In an aluminium fork, a ball bearing 8 mm in diameter and 2.5 mm wide pushes sideways with up to 93 N while it rolls up and down over 0.55 mm, and this part gives it a hard, flat face to run on. The fork's side has a 3 mm through bore, 8.5 mm deep, its mouth 1.5 mm from the roller's surface and its axis 1.45 mm beside the middle of the roller's width; the slot it must be put in through is 9.8 mm wide, and a second, 7 mm roller on the same pin must not touch the face. The link may have no play, and 200 are needed a year.

A roller on a flat face makes a narrow line of contact, so hardness decides the material: 100Cr6, turned with stock, hardened, and ground on shank and face.

The head is 5 mm across and 1.5 mm thick, which fills the distance from the fork to the roller. Inside its 0.3 mm chamfer the flat is 4.4 mm wide, and about 1.7 mm of the roller's width, inside its own edge chamfer, bears on it. With 93 N on 1.7 mm, a roller of 4 mm radius presses with about 700 MPa, which hardened bearing steel carries. The second roller is 0.5 mm smaller in radius and stays clear of the flat face.

The shank is 3.02 mm in diameter, a press fit, so the anvil can't shift when the load reverses. It is 4 mm long. At 5.5 mm overall the part goes into the 9.8 mm slot and is then pressed sideways. The open bore lets a punch drive it out again.

The part in build123d (millimetres):

```python
"""Anvil."""

from build123d import *

ON_BASE = (Align.CENTER, Align.CENTER, Align.MIN)
LEAD_IN = 0.3
PRESS = 0.02
ANVIL_D = 5
ANVIL_T = 1.5
ANVIL_BORE = 3
ANVIL_SHANK = 4


def rims(part, radius):
    """The round edges of that radius."""
    return part.edges().filter_by(GeomType.CIRCLE).filter_by(lambda e: abs(e.radius - radius) < 1e-4).sort_by(Axis.Z)


with BuildPart() as anvil:
    Cylinder(ANVIL_D / 2, ANVIL_T, align=ON_BASE)
    Cylinder((ANVIL_BORE + PRESS) / 2, ANVIL_T + ANVIL_SHANK, align=ON_BASE)
    chamfer([rims(anvil, ANVIL_D / 2)[0], rims(anvil, (ANVIL_BORE + PRESS) / 2)[-1]], LEAD_IN)

result = anvil.part
```
